Design the bobbin that insulates one stator coil from its tooth, in a 400 V motor: 240,000 a year.

The tooth is 12 mm wide and 32 mm long. Measured from the motor's axis, its foot begins at 44.4 mm and the yoke closes the space at 52 mm. Neighbouring teeth stand 30° apart. The bobbin is wound by machine with 80 turns of wire, 0.61 mm over its enamel, and then pushed onto the tooth from outside, with either end to the front.

A flat board lies 9 mm behind the stack, and a potting cup seats 9 mm in front of it; the bobbin should support both. Everything is then potted in epoxy, cured at 150 °C. The winding may reach 130 °C in service. Copper room is scarce, so each tenth of a millimetre counts.

Thin walls that survive a 150 °C cure call for PPS-GF40, injection moulded. The sleeve's side walls are about 0.8 mm, the least I trust this material to fill.

The two cheeks are 0.8 to 0.95 mm thick and stand at least 5.6 mm apart, which takes nine wires side by side (9 × 0.61 = 5.5 mm). They widen outward with the slot, 22.8 mm at the foot and 26.9 mm at the yoke. The outer cheek reaches 9 mm past each end of the stack, so it carries board and cup.

The window has 0.1 mm of play on each side and 0.25 mm at each end. It opens by 0.6° both ways from its middle, so the cores release. Mouths rounded 1.35 mm lead the tooth in, and 0.5 mm fillets strengthen the cheeks' roots.

The window's corners are rounded only 0.2 mm, so they clear the sharp edges of the stack by 0.1 mm too. Corners of 0.5 mm would clear them by just 0.03 mm, and a stack more than 0.1 mm over length would bind. The small radius still leaves about 0.8 mm of wall there.

A 0.6 mm pocket in the outer cheek's end hides the gate mark from the cup. Both ends have one, so the bobbin fits either way round.

The model, in CadQuery:

```python
"""Tooth insulator. A bobbin in one piece. It lies as it is moulded: X along the stack, Z outward along the tooth."""

from math import radians, tan
import cadquery as cq

SHEET = 0.5
SHEETS = 64
TEETH = 12
TOOTH_W = 12
YOKE_X = 52
SHOE_X = 44.4
LINER = 0.95
SADDLE = 1.5
INNER_CHEEK = 7.5
OUTER_CHEEK = 9
BOBBIN_PLAY = 0.1
BOBBIN_FILLET, BOBBIN_DRAFT, BOBBIN_END_PLAY = 0.5, 0.6, 0.25
WINDOW_CORNER = 0.2  # small, to clear the sharp edges of the stack
GATE_POCKET_W, GATE_POCKET = 5, 0.6  # the gate's vestige stays under the cheek's end, on which the potting cup seats
STACK_L = SHEETS * SHEET


def slope(length, angle):
    return length * tan(radians(angle))


HALF_PITCH = 180 / TEETH  # from the middle of a tooth to the middle of the slot beside it
BOBBIN_END = YOKE_X - BOBBIN_PLAY
COIL_X = SHOE_X + LINER, BOBBIN_END - LINER
CHEEKS = [  # of a bobbin: where each begins on the tooth, its width and its length
    (SHOE_X, 2 * slope(SHOE_X, HALF_PITCH) - 1, STACK_L + 2 * INNER_CHEEK),
    (COIL_X[1], 2 * slope(COIL_X[1], HALF_PITCH) - 0.4, STACK_L + 2 * OUTER_CHEEK),
]


def bobbin_window():
    """The room of the tooth, from its waist out through one cheek."""
    return (
        cq.Workplane("XY", origin=(0, 0, (SHOE_X + BOBBIN_END) / 2))
        .sketch()
        .rect(STACK_L + 2 * BOBBIN_END_PLAY, TOOTH_W + 2 * BOBBIN_PLAY)
        .vertices()
        .fillet(WINDOW_CORNER)
        .finalize()
        .extrude(BOBBIN_END - SHOE_X, taper=-BOBBIN_DRAFT)
    )


half, end = TOOTH_W / 2 + LINER, STACK_L / 2 + SADDLE
bobbin = (
    cq.Workplane("XY", origin=(0, 0, SHOE_X))
    .polyline([(end, 0), (end - 0.1, half), (0.1 - end, half), (-end, 0)])
    .close()
    .extrude(BOBBIN_END - SHOE_X)
    .edges("|Z")
    .edges(">Y")
    .fillet(1.5)
)
for (_, width, length), back, face, way in zip(CHEEKS, (SHOE_X, BOBBIN_END), COIL_X, (-1, 1)):
    cheek = [(0, back), (width / 2, back), (width / 2, face + way * slope(width / 2, BOBBIN_DRAFT)), (0, face)]
    bobbin = bobbin.union(cq.Workplane("YZ").polyline(cheek).close().extrude(length / 2, both=True))


def is_root(edge):
    """Whether the edge lies where the barrel meets a cheek."""
    x, y, z = edge.Center().toTuple()
    return abs(x) < end and 1 < y < half + 0.1 and min(abs(z - face) for face in COIL_X) < 0.1


bobbin = bobbin.edges().filter(is_root).fillet(BOBBIN_FILLET)
bobbin = bobbin.mirror("XZ", union=True)

window = bobbin_window()
bobbin = bobbin.cut(window).cut(window.mirror("XY", (0, 0, (SHOE_X + BOBBIN_END) / 2)))
mouths = cq.selectors.BoxSelector((-end, -half, SHOE_X - 1), (end, half, BOBBIN_END + 1))
bobbin = bobbin.faces("|Z").edges(mouths).fillet(BOBBIN_FILLET + LINER - BOBBIN_PLAY)

gate_pockets = (  # at both ends, so that the bobbin fits either way round
    cq.Workplane("XY", origin=(0, 0, BOBBIN_END))
    .rarray(CHEEKS[1][2], 1, 2, 1)
    .rect(2 * GATE_POCKET, GATE_POCKET_W)
    .extrude(-2 * LINER)
    .edges("|Z")
    .fillet(BOBBIN_FILLET)
)

result = bobbin.cut(gate_pockets)
```
